- Left armrest of a traditional desk chair, carried by a post in front and the back frame behind.
- Datum: chair centreline, column axis, seat frame's underside. Positions are out / behind / up, in mm.
- Pad: 190 long, centred at 280 / 25 / 313 on the arm's top. It wraps the top and both flanks to 36 below, and needs them straight. The arm's line there runs 7.5 degrees inward and 7 degrees down toward the rear.
- Post: meets the underside at 292 / −96 / 290. Two 8 mm dowels, 21 apart along the arm, lean forward 32 degrees from square to it.
- Back frame: a flat face leaning back 8 degrees. A 10 mm dowel stands square to it at 223 / 273 / 268. An M6 bolt, 70 long, enters from behind at 221 / 270 / 252, running 20 degrees outward, with some 40 of its length in the arm.
- Loads at the pad's middle: 750 N down, or 400 N outward.
- 300 a year.

The two supports do not line up: the pad's line would miss the back frame's joint by some 25 mm. So the arm runs straight under the pad and then curves inward to the joint.

It is beech, sawn and routed from the top and from one side, so two profiles make the whole shape. The section under the pad is 44 × 38 mm. The supports lie 121 mm ahead of the pad's middle and 247 mm behind, so 750 N makes 61 N m and a stress of about 6 MPa.

The inner edge curves at 600 mm radius and the outer at 385 mm, which slims the arm toward the rear. The end is cut flat to the leaning back frame. There the M6 bolt pulls on a 10 mm cross dowel, put in from below where it does not show; an end-grain thread would hold less.

In front, a scrolled nose reaches 175 mm ahead of the pad's middle and drops to 50 mm below the top, past the post's joint.

The part in CadQuery (millimetres):

```python
"""Left arm, in its own frame: z = 0 is its top, y = 0 the pad's middle, x = 0 the middle of its width there.

y runs along the arm to the rear, and -x points out from the chair.
"""

from math import atan2, cos, hypot, radians, sqrt, tan
import cadquery as cq

DOWEL_D, THIN_DOWEL, DOWEL_L = 10, 8, 40
M6_CLEAR = 7
M6_BARREL = (10, 14)
BARREL_PLAY = 0.2
SEAT_HALF = 257.5
SEAT_REAR, SPLAY = 235, 7.5
RAKE = 8
ARM_AT, ARM_SLOPE = (26, 22, 313), 7  # out from the seat frame's splayed side, along it from the column axis, and up; then the slope
ARM_W, ARM_T, ARM_BEND, ARM_RADII = 44, 38, 97, (600, 385)
ARM_LINE = [(260, 2, 0), (200, -6, 150), (125, 0, 150), (-102, 0, 12), (-120, -14, 14), (-175, -16, 26),
            (-175, -50, 6), (-160, -50, 8), (-146, -ARM_T, 8.5), (270, -ARM_T, 0)]
ARM_BOLT_AT = (210, 255, -29)
ARM_BOLT_SKEW = 20
ARM_BOLT_L = 70
ARM_DOWEL_AT = (223, 271)
POST_AT = -118
POST_LEAN = 25
POST_DOWELS = (22, 9)
SIDES = (1, -1)
X, Y, Z = (1, 0, 0), (0, 1, 0), (0, 0, 1)


def pos(x, y, z):
    return cq.Location((x, y, z))


def rot(axis, angle):
    return cq.Location((0, 0, 0), axis, angle)


def rounded_line(corners):
    """A run of straight lines through (x, y, radius), with each corner rounded by its own radius."""
    line = cq.Workplane("YZ").moveTo(*corners[0][:2])
    for (ax, ay, _), (x, y, radius), (bx, by, _) in zip(corners, corners[1:], corners[2:]):
        a, b = hypot(x - ax, y - ay), hypot(bx - x, by - y)
        ux, uy = (x - ax) / a, (y - ay) / a
        vx, vy = (bx - x) / b, (by - y) / b
        turn = abs(atan2(ux * vy - uy * vx, ux * vx + uy * vy))
        t = radius * tan(turn / 2)
        line = line.lineTo(x - t * ux, y - t * uy).tangentArcPoint((x + t * vx, y + t * vy), relative=False)
    return line.lineTo(*corners[-1][:2])


# The back and the post, in the right arm's own frame
BACK = (rot(X, ARM_SLOPE) * pos(*[-v for v in ARM_AT]) * rot(Z, -SPLAY) * pos(-SEAT_HALF, 0, 0)
        * pos(0, SEAT_REAR, 0) * rot(X, 90 - RAKE))
POST = pos(-ARM_AT[0], POST_AT, -ARM_T) * rot(X, ARM_SLOPE + POST_LEAN)
post_dowels = [POST * pos(POST_DOWELS[0], e * POST_DOWELS[1], -e * POST_DOWELS[1] * tan(radians(ARM_SLOPE + POST_LEAN)) - 3) for e in SIDES]
arm_dowel = BACK * pos(*ARM_DOWEL_AT, 0)
arm_bolt = BACK * pos(*ARM_BOLT_AT) * rot(Y, 180 + ARM_BOLT_SKEW)
arm_barrel = arm_bolt * pos(0, 0, 8 - ARM_BOLT_L) * rot(X, 90)


def dowel_hole(place, d=DOWEL_D):
    return cq.Workplane(cq.Plane(place)).circle(d / 2).extrude(DOWEL_L / 2 + 1, both=True)


def bolt_hole(place, clear, length):
    return cq.Workplane(cq.Plane(place)).circle(clear / 2).extrude(-(length + 3))


def barrel_hole(place, d, length):
    return (
        cq.Workplane(cq.Plane(place))
        .workplane(offset=-length / 2 - 0.5)
        .circle((d + BARREL_PLAY) / 2)
        .extrude(2 * length)
    )


def arm_plan():
    """Straight under the pad, then curving in to the back frame."""
    def bend(x, radius, along):
        return (x - radius + sqrt(radius**2 - along**2), ARM_BEND + along)

    inner, outer = ARM_RADII
    return (
        cq.Workplane("XY")
        .moveTo(-ARM_W / 2, -2 * ARM_BEND)
        .lineTo(-ARM_W / 2, ARM_BEND)
        .threePointArc(bend(-ARM_W / 2, inner, 90), bend(-ARM_W / 2, inner, 180))
        .lineTo(*bend(ARM_W / 2, outer, 180))
        .threePointArc(bend(ARM_W / 2, outer, 90), (ARM_W / 2, ARM_BEND))
        .lineTo(ARM_W / 2, -2 * ARM_BEND)
        .close()
    )


def make_right_arm():
    """Its edges are crisp, and only eased in sanding."""
    arm = rounded_line(ARM_LINE).close().extrude(2 * ARM_W, both=True)
    arm = arm.intersect(arm_plan().extrude(2 * ARM_T, both=True))
    arm = arm.cut(cq.Workplane(cq.Plane(BACK)).rect(1000, 1000).extrude(-200))
    for place in post_dowels:
        arm = arm.cut(dowel_hole(place, THIN_DOWEL))
    return (
        arm.cut(dowel_hole(arm_dowel))
        .cut(bolt_hole(arm_bolt, M6_CLEAR, ARM_BOLT_L))
        .cut(barrel_hole(arm_barrel, *M6_BARREL))
    )


result = make_right_arm().mirror("YZ")
```
